This housing tilts the tool of a welding robot and holds the tool's own drive. Datum: wrist centre, x toward the tool, y along the tilt axis.

It swings ±119° in a fork whose gap runs from y −72 to 80, with its floor at x −118. The tilt reducer sits on y 58: body Ø122, 28 deep, flange Ø148, twelve M6 on Ø136. From −y a fixed 60 mm trunnion enters through a 78 × 10 bearing and an 80 × 8 seal. The tool reducer sits on x 128: body Ø100, 28 deep, flange Ø123, twelve M5 on Ø112.

Two 53 mm mitre gears mesh in grease round the centre; the tool's gear is carried by a bush from x 42 to 99.9, whose diameter is 55 mm up to x 64 and 60 mm from there on.

Payload: 60 kg at x 320. Peak tilting torque: 620 N m. A zeroing gauge mounts at x 88, y 61.5. The tilt's own gauge sits in the fork, and at zero its probe enters a notch in this housing's −y face at x −50, z −4. Spatter falls on it. 100 a year.

Two short cylinders that cross are the least housing that takes both reducers. The drum round the tilt axis has a radius of 74.5 mm, just past the 148 mm flange. The nose has 63 mm, which leaves 13 mm of wall round the tool reducer's body.

The payload's drive has to carry this piece too, so it is A356. One straight sand core along the tilt axis forms the gear room. The nose is bored out, and all seats are machined from three sides.

Twelve M6 at 10 kN grip with 12 × 10 × 0.15 × 0.068 = 1.2 kN m, about twice the peak torque. The −y face stands at −68, 4 mm clear of the fork.

Two M16 ports in the drum fill and drain the grease, and an M8 thread takes a relief valve, so that warm grease doesn't push past the seals. A milled flat on the nose takes a zeroing gauge.

CAD program (build123d, mm):

```python
"""Swing housing."""

import math
from functools import cache
from typing import NamedTuple
from build123d import *

FLANGE_X = 170
PITCH = {3: 0.5, 4: 0.7, 5: 0.8, 6: 1, 8: 1.25, 10: 1.5, 12: 1.75, 16: 1.5}  # M16 is the fine thread of plugs and sockets
LEAD = 0.5  # lead-in chamfer


class Reducer(NamedTuple):
    """z = 0 is the seat of the case's flange; the body hangs below it, the output face looks up."""
    ratio: int
    flange_d: float
    flange_t: float
    pcd: float
    screws: int
    screw: int
    body_d: float
    depth: float
    out_z: float
    out_d: float
    out_pcd: float
    out_screws: int
    out_screw: int
    centre_d: float  # the input's bore


WRIST_GEAR = Reducer(87, 148, 12, 136, 12, 6, 122, 28, 22, 105, 80, 12, 6, 35)
FLANGE_GEAR = Reducer(67, 123, 12, 112, 12, 5, 100, 28, 22, 90, 78, 12, 6, 20)
BEARINGS = {"6002": (15, 32, 9), "6004": (20, 42, 12), "6007": (35, 62, 14), "6812": (60, 78, 10), "6901": (12, 24, 6)}
TRUNNION_SEAL = (60, 80, 8)
A5_SEAT_Y, SWING_SIDE_Y = 58, -68
CARTRIDGE_D = 60
GEAR_WAY_D = 56
PINION_STEP_X = WRIST_GEAR.body_d / 2 + 3  # up to here the pinion bush is turned down, to pass 2.5 behind the A5 reducer
SWING_R, SWING_NOSE_R = 74.5, 63
TOOL_FLANGE_T = 20
A6_SEAT_X = FLANGE_X - TOOL_FLANGE_T - FLANGE_GEAR.out_z
NOTCH_D = 6
X = Vector(1, 0, 0)
Y = Vector(0, 1, 0)


def facing(origin, normal, x=None):
    """A place whose z looks along normal."""
    normal = Vector(normal).normalized()
    x = Vector(x) if x is not None else Y if abs(normal.X) > 0.9 else X
    return Plane(origin, x - normal * x.dot(normal), normal).location


def polar(r, angle):
    return r * math.cos(math.radians(angle)), r * math.sin(math.radians(angle))


def spots(face, points):
    return [face * Pos(*p) for p in points]


def ring(face, pcd, count, start=None):
    start = 180 / count if start is None else start
    return spots(face, [polar(pcd / 2, start + 360 * k / count) for k in range(count)])


def pair(face, pitch):
    return spots(face, [(-pitch / 2, 0), (pitch / 2, 0)])


class Holes(NamedTuple):
    """Equal holes. Each place lies at a mouth and looks out of the metal; spot is a counterbore (diameter, height) above the mouth."""
    at: list
    d: float
    depth: float
    kind: str = "plain"  # or "tapped", "fit" for H7, or "notch" for a 90 degree cone
    through: bool = False
    spot: tuple = ()
    pitch: float = 0


def tapped(at, m, depth, through=False, spot=(), pitch=0):
    return Holes(at, m, depth, "tapped", through, spot, pitch or PITCH[m])


def seat(at, d, depth, through=False, spot=()):
    return Holes([at], d, depth, "fit", through, spot)


def notch(*at):
    return Holes(list(at), NOTCH_D, NOTCH_D / 2, "notch")


def drill(*sets):
    """Cuts sets of holes in the part that is being built. A blind thread is drilled three pitches deeper, and a fit has a lead-in."""
    cutters = []
    for h in sets:
        r, end = h.d / 2, -h.depth - h.through
        line = [(h.spot[0] / 2, h.spot[1] + 1), (h.spot[0] / 2, 0)] if h.spot else []
        line += {"fit": [(r + LEAD, 0), (r, -LEAD), (r, end)], "notch": [(r + 1, 1), (0.1, 0.1 - r)]}.get(h.kind, [(r, 0), (r, end)])
        if h.kind == "tapped" and not h.through:
            line += [(r - h.pitch / 2, end), (r - h.pitch / 2, end - 3 * h.pitch)]
        if not h.spot and h.kind != "notch":
            line.insert(0, (line[0][0], 0.5))
        cutter = spun([(0, line[0][1]), *line, (0, line[-1][1])])
        cutters += [at * cutter for at in h.at]
    add(cutters, mode=Mode.SUBTRACT)


def outline(points, radius=0):
    """A flat face through corners (x, y) or (x, y, radius of that corner)."""
    face = Face(Wire.make_polygon([p[:2] for p in points]))
    for p in points:
        if r := p[2] if len(p) > 2 else radius:
            face = face.fillet_2d(r, [face.vertices().sort_by_distance((*p[:2], 0))[0]])
    return face if face.normal_at().Z > 0 else -face


def oblong(w, h, radius=0, x=0, y=0):
    return outline([(x - w / 2, y - h / 2), (x + w / 2, y - h / 2), (x + w / 2, y + h / 2), (x - w / 2, y + h / 2)], radius)


def spun(points, at=Location()):
    """A section of (radius, z) or (radius, z, corner radius), revolved about the z of a place."""
    return at * Solid.revolve(Plane.XZ * outline(points), 360, Axis.Z).clean()


def lift(place, z):
    return place * Pos(0, 0, z)


def on_barrel(centre, radius, angle, along):
    return centre * Rot(0, 0, angle) * facing((radius, 0, along), X)


def case_ring(gear, at):
    return ring(at, gear.pcd, gear.screws)


A5_NOTCH = Pos(-50, -4)
A5_SEAT, SWING_SIDE, A6_SEAT = facing((0, A5_SEAT_Y, 0), Y), facing((0, SWING_SIDE_Y, 0), -Y), facing((A6_SEAT_X, 0, 0), X)
SWING_FLAT, SWING_FLAT_SCREWS = facing((88, FLANGE_GEAR.flange_d / 2, 0), Y), 11  # for the A6 gauge
SWING_PLUGS = [on_barrel(SWING_SIDE, SWING_R - 3, angle, -58) for angle in (135, -135)]  # filler and drain of the mitre pair and both reducers
SWING_VENT = on_barrel(SWING_SIDE, SWING_R - 3, 135, -82)
SWING_HOLES = {
    "A5 reducer seat": seat(A5_SEAT, WRIST_GEAR.body_d, WRIST_GEAR.depth + 1, spot=(2 * SWING_R + 4, 8)),
    "A5 reducer threads": tapped(case_ring(WRIST_GEAR, A5_SEAT), 6, 15),
    "seal seat": seat(SWING_SIDE, *TRUNNION_SEAL[1:]),
    "bearing seat": seat(lift(SWING_SIDE, -TRUNNION_SEAL[2]), *BEARINGS["6812"][1:]),
    "A6 reducer seat": seat(A6_SEAT, FLANGE_GEAR.body_d, FLANGE_GEAR.depth + 1),
    "bush seat": seat(lift(A6_SEAT, -FLANGE_GEAR.depth - 1), CARTRIDGE_D, A6_SEAT_X - FLANGE_GEAR.depth - 1 - PINION_STEP_X),
    "gear way": Holes([facing((PINION_STEP_X, 0, 0), X)], GEAR_WAY_D, PINION_STEP_X - 24, through=True),
    "A6 reducer threads": tapped(case_ring(FLANGE_GEAR, A6_SEAT), 5, 15),
    "holder threads": tapped(pair(SWING_FLAT, SWING_FLAT_SCREWS), 5, 11.5),
    "zero notch": notch(SWING_SIDE * A5_NOTCH),
    "grease ports": tapped(SWING_PLUGS, 16, 14.5, spot=(24, 4)),
    "grease ways": Holes(SWING_PLUGS, 10, 36, through=True),
    "vent thread": tapped([SWING_VENT], 8, 10, spot=(18, 4)),
    "vent way": Holes([SWING_VENT], 5, 36, through=True),
}


@cache
def swing_body():
    across = A5_SEAT_Y - SWING_SIDE_Y
    with BuildPart() as body:
        add(spun([(0, 0), (SWING_R - 20, 0), (SWING_R, -22, 25), (SWING_R, -across), (0, -across)], SWING_SIDE * Rot(0, 0, 180)))
        add(spun([(0, -A6_SEAT_X), (SWING_NOSE_R - 8, -A6_SEAT_X), (SWING_NOSE_R - 8, -90, 20), (SWING_NOSE_R, -56, 20), (SWING_NOSE_R, 0), (0, 0)], A6_SEAT))
    return body.part


def swing_room():
    return spun([(0, 40), (36, 40), (36, -24, 3), (38, -30, 3), (38, -170), (0, -170)], SWING_SIDE)


def swing_flat():
    return SWING_FLAT * oblong(36, 40, 6)


with BuildPart() as swing:
    add(swing_body())
    add(swing_room(), mode=Mode.SUBTRACT)
    extrude(swing_flat(), 6, mode=Mode.SUBTRACT)
    drill(*SWING_HOLES.values())

result = swing.part
```
